Three 35 kV current transformers stand in a row on a steel bench inside a substation. Design the beam that carries them.

- The beam joins two bench rails, channels 100 mm high whose webs are 790 mm apart. Its top is level with theirs.
- The transformers stand at the middle of the beam and 280 mm to each side.
- Each weighs 28.5 kg and has a foot 220 mm across the beam, 200 mm along it and 10 mm thick. Four M12 × 25 bolts with 3 mm spring washers hold it, 180 mm apart across the beam and 170 mm along it.
- The bolts are fitted from above, with no hand underneath.
- A 31.5 kA fault pushes each transformer along the beam with about 1.3 kN, 380 mm above the foot.
- Across the beam, neighbours leave 200 mm free on one side of the middle and 275 mm on the other.
- Dry room; 300 a year.

The transformers' feet settle the section. They are 220 mm wide with bolts 180 mm apart, so a 250 mm channel, laid with its web up, supports each foot fully with 15 mm to spare on either side.

Nobody can hold nuts below, so the web itself is tapped with twelve M12 threads. An M12 × 25 bolt with its washer reaches 22 mm below the washer; 10 mm pass through the foot and 12 mm remain. The web is 12 mm thick, so the thread is used fully, one bolt diameter deep.

A fault tips each transformer with 1.3 kN × 380 mm. Over bolts 170 mm apart that is 2.9 kN, or 1.45 kN on each of two bolts, little for M12.

The flanges, 80 mm deep, point down and stay within the rails' height. Rolled channel of this size, UPN 250, has a web of only 10 mm, so the beam is welded of 12 mm S235 plate: a web 250 mm wide on two flanges 68 mm deep, all cut square to 790 mm. It is then welded between the rails and painted.

The model, in CadQuery:

```python
"""Transformer beam."""

import cadquery as cq


def row(count, pitch, middle=0):
    return [middle + (k - (count - 1) / 2) * pitch for k in range(count)]


PHASE_PITCH = 280  # with barriers between the poles, and 300 of air from live metal to earth
POLES = row(3, PHASE_PITCH)
BENCH_W = 790
WIDE_BEAM = (250, 80, 12)
HV_CT_BOLTS = [(x, y) for x in row(2, 180) for y in row(2, 170)]


def channel(section, plane):
    """A channel: its back runs from the origin along v, its flanges point along u."""
    high, wide, t = section
    return (
        cq.Workplane(plane)
        .polyline([(0, 0), (wide, 0), (wide, t), (t, t), (t, high - t), (wide, high - t), (wide, high), (0, high)])
        .close()
    )


def bench_beam(section):
    plane = cq.Plane(origin=(section[0] / 2, 0, 0), xDir=(0, 0, -1), normal=(0, 1, 0))
    return channel(section, plane).extrude(BENCH_W / 2, both=True)


result = (
    bench_beam(WIDE_BEAM)
    .copyWorkplane(cq.Workplane("XY"))
    .pushPoints([(u, y + v) for y in POLES for u, v in HV_CT_BOLTS])
    .hole(12, WIDE_BEAM[2])
)
```
